An oval ear decorates each side of a robot's head, but the head opens along an upright seam through the middle of both ears, 0.5 mm wide. So each ear comes as two pieces, 800 a year in all. From the head's centre, the shell is an ellipsoid with a half width of 136 mm and a radius of 121 mm about the side-to-side axis. A helmet fits over the upper part. Its inner face is an ellipsoid with half axes of 147.5 across, 140.5 in depth and 127.5 in height, centred 5 mm ahead of the head's centre and 11 below. The visor's window begins 60 mm ahead of the seam. Visitors may press on an ear with 50 N. It must be coloured and need no visible fixing.

The piece is a curved pad glued to the painted head. Its inner face follows the ellipsoid with 0.1 mm for the glue, and its outer face lies 3 mm outside the shell, so the pad is 2.9 mm thick. Glued over its whole face, it passes a 50 N press straight into the shell.

The full ear is an upright oval, 110 mm high and 88 from front to back. Each half stops 0.25 mm short of the middle, which continues the head's seam. The front edge, at 44 mm, stays 16 mm clear of the visor's window.

The helmet limits the height. At the oval's top, 55 mm up, the ear's face is 124.6 mm out and the helmet's inner face 126.1. About 10 mm behind the seam the gap falls to 1.3 mm sideways, which is about 1.1 mm square to the faces. Sintering alone can be 0.3 mm out, which leaves 0.8 mm for paint, glue and the fit of the shells. An ear 122 mm high has only 0.3 mm there in all, and may touch the helmet.

Sintered nylon needs no tool for this double curve. One shape, turned round, serves all four places.

CAD program (build123d, mm):

```python
"""Ear half."""

from functools import cache
from build123d import *

BOND = 0.1  # glue line
SEAM = 0.5  # gap between two covers
HEAD_HALF_W = 136
HEAD_R = 121
EAR_W, EAR_H, EAR_PROUD = 88, 110, 3  # the helmet limits the height


@cache
def ball(inset):
    """The head: an ellipse turned about the side-to-side axis, x."""
    with BuildPart() as p:
        with BuildSketch(Plane.XZ):
            with BuildLine():
                arc = EllipticalCenterArc((0, 0), HEAD_HALF_W - inset, HEAD_R - inset, start_angle=0, arc_size=180)
                Line(arc @ 0, arc @ 1)
            make_face()
        revolve(axis=Axis.X)
    return p.part


def ear_outline():
    with BuildSketch(Plane.YZ) as s:
        SlotOverall(EAR_H, EAR_W, rotation=90)
    return s.sketch


@cache
def make_ear_half():
    """The oval ear parts with the head shells, so that the head opens."""
    with BuildPart() as p:
        extrude(ear_outline(), 2 * HEAD_R, dir=(1, 0, 0))
        add(ball(-EAR_PROUD), mode=Mode.INTERSECT)
        add(ball(-BOND), mode=Mode.SUBTRACT)
        split(bisect_by=Plane.XZ.offset(SEAM / 2))
    return p.part


result = make_ear_half()
```
